- Closes the service openings in the side of a robot's moving lift stage, behind which sit the lift motor and its belts.
- Datum: a point on the flat side wall, 101 mm from where the wall's rear bend begins.
- Upper opening: 182 mm wide, from 155 mm below to 365 mm above the datum.
- Lower opening: 150 mm wide, from 365 to 200 mm below the datum.
- The wall is 4.76 mm steel and takes M5 threads.
- No load but its own weight. A fan inside draws air down through the stage.
- One fitter takes it off for a motor or belt change, in a clean room.
- Quantity: 30 a year.

Both openings lie on one line, so one panel covers them and a belt change means one set of screws. It is a flat sheet of 1.52 mm stainless steel, laser-cut and passivated, with no paint to chip when it is handled. It weighs under 2 kg.

The size is 200 x 790 mm with 8 mm corners. That overlaps the upper opening by 9 mm at the sides and both openings by 30 mm at the ends, and stays on the flat of the wall, 1 mm short of the bend.

A 9 mm overlap is too narrow for screws, so the four 5.5 mm holes sit at the ends, 140 mm apart across and 766 mm along, 18 mm beyond the openings. The price is a long edge with no screw in the middle, which lies on the wall but doesn't seal.

The part in CadQuery (millimetres):

```python
"""Motor hatch."""

import cadquery as cq

SKIN = 1.52
CLEAR = {3: 3.4, 4: 4.5, 5: 5.5, 6: 6.6, 8: 9, 10: 11, 12: 13.5, 16: 17.5}
MOTOR_HATCH = (200, 790)


def corners(w, h, x=0, y=0):
    return [(x + i * w / 2, y + j * h / 2) for i in (-1, 1) for j in (-1, 1)]


MOTOR_DOOR_SCREWS = corners(140, MOTOR_HATCH[1] - 24)

panel = (
    cq.Workplane("XY")
    .box(*MOTOR_HATCH, SKIN, centered=(True, True, False))
    .edges("|Z")
    .fillet(8)
    .faces(">Z")
    .workplane(origin=(0, 0, SKIN))
    .pushPoints(MOTOR_DOOR_SCREWS)
    .hole(CLEAR[5])
)

result = panel
```
